In the lid of a splash-proof outlet, this housing guides a lock plug 9.8 mm in diameter and 23.3 mm long, with a head 13 × 1.5 mm. An O-ring of 7.5 × 1.5 mm round the plug, 20 mm behind the lock's face, seals the bore and keeps the plug where it is turned. Measured back from the lock's face, six wafers 4.4 mm wide stand at 2.6 to 13.1 mm and must spring out about 0.9 mm downward, or be lifted out upward by a wrong key, to block the plug. The lid's hole is 15.5 mm wide to 5.9 mm deep, then 13.8 mm with flats 12.8 mm apart and two notches 3.2 mm wide and 15 mm across, ending at 8.5 mm, where a bowed clip of 0.38 mm strip presses on the lid. A cam behind the plug has a 130° cut-away between radii 5 and 6.6 mm and must stop after 90°; the pull is 120 N, and 30,000 are needed a year.

Channels, flats and lugs on one axis suit a zinc die casting, nickel-plated. Only the 10 mm bore is reamed, since the plug turns in it.

Two channels, 5 mm wide and out to 5.9 mm radius, catch the wafers. The lower one's floor sets the throw at 0.88 to 0.97 mm, and the sides of both stop the plug. The 15.3 mm flange carries the 120 N against the lid and runs 5.9 mm deep, which gives room for an O-ring groove. Flats and two 3 mm nibs hold the body against the key's torque. Behind the lid, two straight grooves, 11.6 mm across, take the clip. A 40° lug at the rear end stands in the cam's 130° cut-away, so the cam turns 130 − 40 = 90°.

The part in FreeCAD (millimetres):

```python
"""Lock body. With cored, as it leaves the die: the bore still tapered."""

from math import radians, tan
import FreeCAD as App
import Part
from FreeCAD import Vector

FINE_DRAFT = 0.5
PLAY = 0.3
FLANGE_D = 15.3
HEAD_D = 13
HEAD_T = 1.5
COLLAR_L, COLLAR_SEAT, COLLAR_CORD, COLLAR_RING = 5.9, 13.1, 1.5, 4  # the flange runs on into the lid, with an O-ring
BODY_D, BODY_FLATS, BODY_L, BORE_D = 13.6, 12.6, 23, 10
NIB_W, NIB_SPAN = 3, 14.8  # two nibs behind the flange key the body to the lid
CHANNEL_W, CHANNEL_R, CHANNEL_END, LEAD_IN = 5, 5.9, 16.5, 30
SEAT_DEEP = 8.5
GROOVE_FLATS = 11.6
CLIP_L = 15
CLIP_T = 0.38
CLIP_SLOPE = 5
CLIP_RISE = CLIP_L / 2 * tan(radians(CLIP_SLOPE))
GROOVE_W = PLAY + CLIP_RISE + CLIP_T
LOCK_TURN, LUG_ARC = 90, 40  # locked, the cam points to the lid's middle; unlocked, upward

X_AXIS, Z_AXIS = Vector(1, 0, 0), Vector(0, 0, 1)


def cylinder(radius, depth, z=0):
    """A cylinder from level z down by the depth."""
    return Part.makeCylinder(radius, depth, Vector(0, 0, z - depth))


def sink(width, span, z, depth, radius=None, taper=FINE_DRAFT):
    """A block from level z toward -z, narrowing with the draft; a radius rounds its ends."""
    inset = depth * tan(radians(taper))
    x, y = width / 2, span / 2
    block = Part.makeWedge(
        -x, 0, -y, -y + inset, -x + inset,
        x, depth, y, y - inset, x - inset,
    )
    block.rotate(Vector(0, 0, 0), X_AXIS, -90)
    block.translate(Vector(0, 0, z))
    if radius is None:
        return block
    return block.common(Part.makeCone(radius - inset, radius, depth, Vector(0, 0, z - depth)))


def cone(low_r, top_r, depth):
    """A cone from z = 0 down to the depth."""
    return Part.makeCone(low_r, top_r, depth, Vector(0, 0, -depth))


def ring_groove(seat, cord, deep):
    """The groove for an O-ring round a lock piece."""
    top, width = 0.7 * cord - deep, 1.4 * cord
    return cylinder(seat / 2 + cord, width, top).cut(cylinder(seat / 2, width, top))


cored = False

throat, flare = BORE_D / 2 - 0.6, tan(radians(LEAD_IN))

body = cylinder(FLANGE_D / 2, COLLAR_L)
body = body.makeFillet(0.6, [e for e in body.Edges if e.BoundBox.ZMin > -0.1])
body = body.cut(ring_groove(COLLAR_SEAT, COLLAR_CORD, COLLAR_RING))
body = body.fuse(sink(BODY_FLATS, FLANGE_D, -COLLAR_L, BODY_L - COLLAR_L, BODY_D / 2))

# Nibs for the lid's notches; they end short of the clip
body = body.fuse(sink(NIB_W, NIB_SPAN, -COLLAR_L, SEAT_DEEP - PLAY - COLLAR_L))

# Stop lug for the cam
lug_r = BORE_D / 2 + 0.2
lug = Part.makeCylinder(lug_r + 1.3, 1.8, Vector(0, 0, -BODY_L - 1.8), Z_AXIS, LUG_ARC)
lug = lug.cut(cylinder(lug_r, 1.8, -BODY_L))
lug.rotate(Vector(0, 0, 0), Z_AXIS, 270 - (LOCK_TURN + LUG_ARC) / 2)
body = body.fuse(lug)

# Grooves for the clip
for x in (-GROOVE_FLATS / 2 - 2, GROOVE_FLATS / 2):
    corner = Vector(x, -BODY_D / 2, PLAY - SEAT_DEEP - GROOVE_W)
    body = body.cut(Part.makeBox(2, BODY_D, GROOVE_W, corner))

# Two channels for the wafers and a recess for the plug's head; both lead the plug's O-ring into the bore
channel = sink(CHANNEL_W, FLANGE_D, 0, CHANNEL_END, CHANNEL_R)
body = body.cut(channel.common(cone(throat, throat + CHANNEL_END * flare, CHANNEL_END)))
body = body.cut(cylinder((HEAD_D + PLAY) / 2, HEAD_T))
body = body.cut(cone(throat, throat + 3.2 * flare, 3.2))
if cored:
    body = body.cut(cone(BORE_D / 2 - 0.55, BORE_D / 2 - 0.12, BODY_L))
else:
    body = body.cut(cylinder(BORE_D / 2, 2 * BODY_L))

result = body.removeSplitter()
Part.show(result)
```
